A removable cargo tub in a delivery robot hangs by its rim and needs something soft under its bottom, so that 20 kg of goods doesn't make it sag and drum. The tub's flat bottom is 388 mm wide and 392 mm long and lies 6 mm above the body's floor; from its centre, rows of bolts with 10 mm washers stand nearly 4 mm up from that floor 171 mm to either side, and a frame's foot begins 204 mm behind. The tub is lifted out for repairs, some damp is possible, and one is needed for each of 150 robots a year.

The pad fills the 6 mm gap, so the tub rests on it before its floor can sag. Spread over 316 × 380 mm, 200 N is only 1.7 kPa, which soft foam carries without going flat. Closed cells keep it from soaking up damp.

The width comes from the bolts: 316 mm leaves 8 mm to the washers on either side, so the pad never rides up on them. Lengthwise it starts at the front end of the tub's flat bottom and stops 20 mm short of the frame's foot, which puts its centre 6 mm ahead of the tub's.

It is a plain rectangle with R20 corners, die-cut from sheet, for which a simple knife is enough. Glued to the tub, it comes out with it and leaves the floor clear for repairs.

CAD program (OpenSCAD, mm):

```openscad
// Floor pad. The tub's centre is at x = 0, y = 116, with the front toward -y; z = 0 is the body's floor.

$fn = 96;

PAD_T = 6;
PAD_SIZE = [316, 380, 20];  // width, height, corner radius

// A centred rectangle with rounded corners.
module rounded_rectangle(width, height, radius) {
    offset(r = radius)
        square([width - 2 * radius, height - 2 * radius], center = true);
}

translate([0, 110, 0])
    linear_extrude(PAD_T)
        rounded_rectangle(PAD_SIZE[0], PAD_SIZE[1], PAD_SIZE[2]);
```
